- Carries an aircraft's electronics as one unit that is wired on the bench.
- Datum: x aft, y right, from the centre of the board stack, in mm.
- Airframe: keels along y ±42; M3 threads at x -33 and 34, y ±39.
- Room: x -41 to 73, y ±46.
- Stack: M3 screws on a 30.5 square. Its lowest board, 76 x 62, sits on 4 mm spacers and needs air beneath.
- Battery plug on that board at x -33, y 8, pushed and pulled by hand; M3 posts at y -7 and 23 beside it.
- Speed controller and video transmitter: each 26 x 38 x 8, centred at x 54, y ±21, held by 3 x 1 cable ties.
- The boards and both modules weigh under 100 g; 4 g in flight.
- 100 a year.

Less than 100 g at 4 g is under 4 N. A hand on the battery plug loads the tray far more: a pull taken as 50 N, between the front screws 78 mm apart, gives about 640 N mm, or 48 MPa in the 20 mm of wood ahead of the middle slot. Thin birch plywood bears about 65 MPa along its face grain but only about 10 across it, so a flat sheet on the keels is strong enough only if that grain runs from keel to keel. It is 2 mm birch plywood, cut by laser to 112 x 90 mm, with the 90 mm along the face grain. Wood also insulates, which suits a plate under live boards.

- Four 3.6 mm holes take the screws into the airframe. With these out, the tray lifts off with everything on it.
- Four 3.4 mm holes on the 30.5 mm square carry the stack. Two more beside the battery plug take its posts, so a hand on the plug doesn't bend the board.
- Three slots, one 40 x 16 and two 48 x 16 mm, let air reach the underside of the lowest board. About 4 mm of wood is left between the side slots and the stack's holes.
- Slots of 6 x 2.2 mm at the front and rear of each module take the cable ties. The rear ones keep 3.4 mm to the tray's edge.

CAD program (CadQuery, mm):

```python
"""Board tray. Comes out with four screws, with all the boards on it.
x counts from the aircraft's origin, so the brief's datum lies at x = 243; the underside is at z = 0."""

import cadquery as cq

TRAY, TRAY_HALF, TRAY_SLOT = 2, 45, 2.2
BOARD_TRAY = (203, 315)
BOARD_SCREWS = [(x, y) for x in (210, 277) for y in (-39, 39)]
STACK_X = 243
STACK_PITCH = 30.5
POWER_PORTS = {"battery": (-33, 8), "motor": (33, 8), "video": (33, -8), "payload": (25, -13), "controller": (0, -26.5),
               "left servo": (24, -24), "right servo": (28.5, -24), "throttle": (33, -24)}
PLUG_POSTS = [(POWER_PORTS["battery"][0], POWER_PORTS["battery"][1] + y) for y in (-15, 15)]  # take the push and pull on the battery plug
MODULE, TIE = (26, 38, 8), (3, 1)  # speed controller and video transmitter; their cable ties
ESC_AT, TRANSMITTER_AT = (STACK_X + 54, 21), (STACK_X + 54, -21)


def tray_blank(span, half=TRAY_HALF):
    """Trays are drawn in the aircraft's x and y."""
    return (
        cq.Workplane("XY")
        .center(sum(span) / 2, 0)
        .rect(span[1] - span[0], 2 * half)
        .extrude(TRAY)
        .edges("|Z")
        .fillet(4)
    )


screw_holes = cq.Workplane("XY").pushPoints(BOARD_SCREWS).circle(3.6 / 2).extrude(TRAY)

stack_openings = (
    cq.Workplane("XY", origin=(STACK_X, 0, 0))
    .rarray(STACK_PITCH, STACK_PITCH, 2, 2)
    .circle(3.4 / 2)
    .pushPoints(PLUG_POSTS)
    .circle(3.4 / 2)
    .pushPoints([(0, 0)])
    .slot2D(40, 16)  # air under the power board
    .pushPoints([(0, -29), (0, 29)])
    .slot2D(48, 16)
    .extrude(TRAY)
)

tie_slots = (
    cq.Workplane("XY")
    .pushPoints([(x + side * (MODULE[0] + TIE[1 - 1 + 1]) / 2, y)
                 for x, y in (ESC_AT, TRANSMITTER_AT) for side in (-1, 1)])
    .slot2D(TIE[0] + 3, TRAY_SLOT, 90)
    .extrude(TRAY)
)

result = tray_blank(BOARD_TRAY).cut(screw_holes).cut(stack_openings).cut(tie_slots)
```
